This bottom carries a 2.4 kg countertop toaster, lets cooling air in and reaches an estimated 90 °C at the chamber screws; 200,000 are needed a year. From the table under its middle (x long, y across, z up, mm) it meets: a 0.5 mm steel case, 366 × 165 outside with 18 mm corners, at z 25, with M3 nuts at (±166, ±56) and a 4.8 mm wide earth blade bent inward at x 153 on its +y side; the chamber's 2.9 mm screws at (−161, ±69.5) and (140, ±69.5), z 25.5; the board's at (148, 44.8), (170, −43.5), (152, −38.5) and (152, −7.5), z 26; a damper's at (150.5, −69.5), z 22; a 4 mm rod at (138, 0), tip z 8.5, with an 11.5 mm wide clip that rests at z 16.25; a 6.5 mm cord under a clamp screwed at (106, 55) and (106, 69), z 20.3; pads at (±154, ±62), z 3; and a 90 mm wide tray, underside z 15, reaching from x 122 out through the −x end.

So many fixings at different heights suit one injection moulding. Flame-retardant polypropylene is cheap, and the screws that reach 90 °C get their own posts in the corner legs, away from the floor.

- Walls are 2 mm. The tray's side rails are 2 mm too, so they shrink with the wall, and leave the tray 0.3 mm a side.
- A lip stands inside the steel case with 0.5 mm of room, and the case screws pass through 4 × 3.4 mm slots, because warm plastic grows more than steel.
- The band under the thin lip is 2.4 mm, to balance its shrinkage and keep the base flat.
- The rod drops through a funnel nearly 9 mm wide into a blind socket a little over 4 mm wide.
- Twenty-nine slots, 3 mm wide, let air in.
- The tray's mouth flares by 2.5 mm a side, so the tray finds its way in. Its runners are ramped too, from the floor at x −171, where the mouth ends, to their full height at x −163. Ramps that start 4 mm further out lose their lower half to the mouth, which leaves a 0.5 mm step where the tray's front edge can catch.

The part in CadQuery (millimetres):

```python
"""Base."""

from math import atan2, degrees, radians, tan
import cadquery as cq

LENGTH = 366
WIDTH = 165
CORNER = 18
SEAM = 25
LEAN = 2
SKIN = 0.5
WALL, DRAFT = 2, 1
BAND_Z, BELLY_Z, SOLE_Z, UNDERCUT, PEG_H = 19, 12, 3, 11, 6.5
LEG_X, LEG_Y = 135, 50
FEET = [(x, y) for x in (-154, 154) for y in (-62, 62)]
PEGS = [(x, y) for x in (-61, 61) for y in (-62, 62)]
CASE_SCREWS = [(x, y) for x in (-166, 166) for y in (-56, 56)]
LIP_PLAY, CASE_SLOT = 0.5, (4, 3.4)  # the warm base grows more than the steel shell
BAND_T = 2.4  # the band shrinks more than the wall and its lip less, so the base stays flat
PILOT = 2.3
XC = -10.5
FLOOR_Z = 25.5
ARM_X = 150.5
ARM_Y = 69.5
ARMS = [(x, y) for x in (-ARM_X, ARM_X) for y in (-ARM_Y, ARM_Y)]
EARTH_TAB = 4.8
EARTH_TAB_X = 153
ROD_X = 138
ROD_D = 4
ROD_Z = 8.5
CLIP_Z = 16.5
KEEPER_Y = -23
DAMPER_X = 150.5
DAMPER_LUG = (DAMPER_X, -ARM_Y)
DAMPER_LUG_Z = 22
POWER_X = 159.5
POWER_Z = 26
MAGNET_X = 152
MAGNET_EARS = 31
GUARD_SCREWS = [(-11.5, 44.8), (10.5, -43.5)]
POWER_SCREWS = GUARD_SCREWS + [(MAGNET_X - POWER_X, KEEPER_Y + s * MAGNET_EARS / 2) for s in (-1, 1)]
CORD_D, CORD_Y, CORD_HOLE_X, CLAMP_X, CLAMP_Z, CLAMP_PITCH = 6.5, 62, 89, 106, 20.3, 14
CLAMP_SCREWS = [(CLAMP_X, CORD_Y + s * CLAMP_PITCH / 2) for s in (-1, 1)]
TRAY_X = (-176, 122)
TRAY_Y = 45
TRAY_Z = 15
GRIP_BACK = -167
SCOOP_W, MOUTH_FLARE = 44, 2.7


def posts(places, d, z, height, draft=DRAFT):
    """Round posts or core pins that narrow from z on; a negative height points down."""
    return cq.Workplane("XY", origin=(0, 0, z)).pushPoints(places).circle(d / 2).extrude(height, taper=draft)


def block(size, z, height, draft=DRAFT, at=(0, 0)):
    """A round-cornered block that narrows from z on."""
    length, width, corner = size
    outline = cq.Sketch().rect(length, width).vertices().fillet(corner)
    return cq.Workplane("XY", origin=(at[0], at[1], z)).placeSketch(outline).extrude(height, taper=draft)


def grown(size, by):
    return size[0] + 2 * by, size[1] + 2 * by, size[2] + by


def base_body(inset):
    """The base's outer form, or the room that lies inset inside it."""
    slope = atan2(UNDERCUT, BAND_Z - SOLE_Z)
    knee = BAND_Z + inset * tan(slope / 2)
    top = grown((LENGTH, WIDTH, CORNER), -inset)
    waist = grown(top, -(SEAM - knee) * tan(radians(DRAFT)))
    body = (
        block(top, SEAM, knee - SEAM)
        .union(block(waist, knee, SOLE_Z + inset - knee, degrees(slope)))
        .faces("<Z")
        .edges()
        .fillet(3.5 - inset)
    )
    for plane, half, r in (("XZ", LEG_X, 7), ("YZ", LEG_Y, 2)):  # arches between the legs
        foot, height = half + inset, BELLY_Z + inset
        crown = foot - height / tan(radians(85))
        arch = (
            cq.Sketch()
            .polygon([(-foot, 0), (foot, 0), (crown, height), (-crown, height), (-foot, 0)])
            .vertices(">Y")
            .fillet(r + inset)
        )
        body = body.cut(cq.Workplane(plane).placeSketch(arch).extrude(LENGTH, both=True))
    return body


def base_pockets():
    """Recesses for the case screws, open from below."""
    return posts(CASE_SCREWS, 7.4, 0, SEAM - WALL)


def peg_hollows():
    return posts(PEGS, 5.2, BELLY_Z + WALL, -PEG_H)


def tray_mouth():
    """The tray's flared way in, and the scoop for a finger under its grip."""
    top, edge = SEAM + 3, TRAY_Y + 0.45
    side = [(-LENGTH / 2 - 10, -edge - MOUTH_FLARE), (-LENGTH / 2 - 1, -edge - MOUTH_FLARE), (-LENGTH / 2 + 12, -edge)]
    return (
        cq.Workplane("XY", origin=(0, 0, top))
        .polyline(side + [(x, -y) for x, y in side[::-1]])
        .close()
        .extrude(BELLY_Z + WALL - top, taper=0.5)
        .union(block((24, SCOOP_W, 4), top, BELLY_Z - top, at=(GRIP_BACK - 12, 0)))
    )


def rod_socket():
    """A blind hole under a funnel that finds the rod's tip."""
    return (
        cq.Workplane("XZ", origin=(ROD_X, 0, 0))
        .polyline([(0, ROD_Z - 0.5), (ROD_D / 2 + 0.08, ROD_Z - 0.5), (ROD_D / 2 + 0.13, CLIP_Z - 3), (4.5, CLIP_Z), (0, CLIP_Z)])
        .close()
        .revolve(360, (0, 0, 0), (0, 1, 0))
    )


def leg_posts():
    """Places and heights of the posts that stand in the legs, for the chamber's screws and the damper's."""
    return ([(XC + x, y) for x, y in ARMS], FLOOR_Z), ([DAMPER_LUG], DAMPER_LUG_Z)


floor = BELLY_Z + WALL
board = [(POWER_X + x, y) for x, y in POWER_SCREWS]
outline = (LENGTH, WIDTH, CORNER)
p = base_body(0).cut(base_body(WALL))

# lip that locates the shell, on a thicker band
lip = (
    base_body(WALL / 2)
    .union(block(grown(outline, -SKIN - LIP_PLAY), SEAM, 2.5, LEAN))
    .cut(block(grown(outline, -BAND_T), SEAM + 2.5, -SEAM - 2.5))
    .cut(cq.Workplane("XY", origin=(0, 0, SEAM)).pushPoints(CASE_SCREWS).box(40, 13, 3, centered=(True, True, False)))
    .cut(cq.Workplane("XY", origin=(EARTH_TAB_X, WIDTH / 2, SEAM)).box(EARTH_TAB + 4, 8, 3, centered=(True, True, False)))
)
p = p.union(lip)

# screw towers and posts
towers = posts(CASE_SCREWS, 11, 0, SEAM)
for places, top in leg_posts():
    towers = towers.union(posts(places, 6.8, 0, top, 0.5))
room = base_body(WALL / 2).union(cq.Workplane("XY", origin=(0, 0, SEAM)).box(LENGTH, WIDTH, 2))
p = p.union(towers.intersect(room))
for places, top in leg_posts():
    p = p.cut(posts(places, PILOT + 0.1, top, SOLE_Z + 4 - top, 0.5))
p = p.cut(base_pockets())
p = p.cut(cq.Workplane("XY", origin=(0, 0, SEAM)).pushPoints(CASE_SCREWS).slot2D(*CASE_SLOT).extrude(-WALL))
p = p.cut(posts(FEET, 5, SOLE_Z, WALL, 0))
pegs = posts(PEGS + [(ROD_X, 0)], 8.5, BELLY_Z, -PEG_H).faces("<Z").edges().fillet(2)
p = p.union(pegs).cut(peg_hollows())
p = p.union(posts(CLAMP_SCREWS, 6.4, BELLY_Z, -1.5))
for places, top in ((board, POWER_Z), (CLAMP_SCREWS, CLAMP_Z)):
    p = p.union(posts(places, 6.4, floor, top - floor))
    p = p.cut(posts(places, PILOT + 0.1, top, min(floor - top, -8), 0.5))
p = p.union(posts([(ROD_X, 0)], 12, floor, CLIP_Z - 0.25 - floor))  # seat for the rod's clip, between two ribs
p = p.cut(rod_socket())
for s in (-1, 1):
    p = p.union(block((1.4, 76, 0.5), floor, 7, at=(ROD_X + s * 8, 0)))
middle, length = sum(TRAY_X) / 2, TRAY_X[1] - TRAY_X[0]

# runners for the tray, ramped from the mouth's inner end, so that its cut leaves no step
ramp = (
    cq.Workplane("XZ")
    .polyline([(TRAY_X[0] + 5, floor), (TRAY_X[0] + 13, TRAY_Z), (TRAY_X[0], TRAY_Z), (TRAY_X[0], floor)])
    .close()
    .extrude(TRAY_Y, both=True)
)
for s in (-1, 1):
    p = p.union(block((length, 1.4, 0.5), floor, TRAY_Z - floor, at=(middle, s * 30)).cut(ramp))
for s in (-1, 1):  # rails as thick as the wall, so that they shrink with it; their lead-ins and the stop
    p = p.union(block((length, WALL, 0.5), floor - 1, 6, at=(middle, s * (TRAY_Y + 0.3 + WALL / 2))))
    p = p.union(block((8, 3.4, 0.5), floor, 4.8, at=(TRAY_X[0] + 0.8, s * (TRAY_Y + 2.2))))
p = p.union(block((1.4, 50, 0.5), floor, 3, 0, (TRAY_X[1] + 0.7, 0)))
p = p.cut(tray_mouth())

# air inlets and cord hole
openings = (
    cq.Workplane("XY", origin=(0, 0, floor))
    .rarray(9, 124, 11, 2)
    .slot2D(18, 3, 90)
    .pushPoints([(164, 9 * i) for i in range(-3, 4)])
    .slot2D(14, 3)
    .pushPoints([(CORD_HOLE_X, CORD_Y)])
    .slot2D(18, CORD_D + 1)
    .extrude(-WALL)
)
p = p.cut(openings)

result = p
```
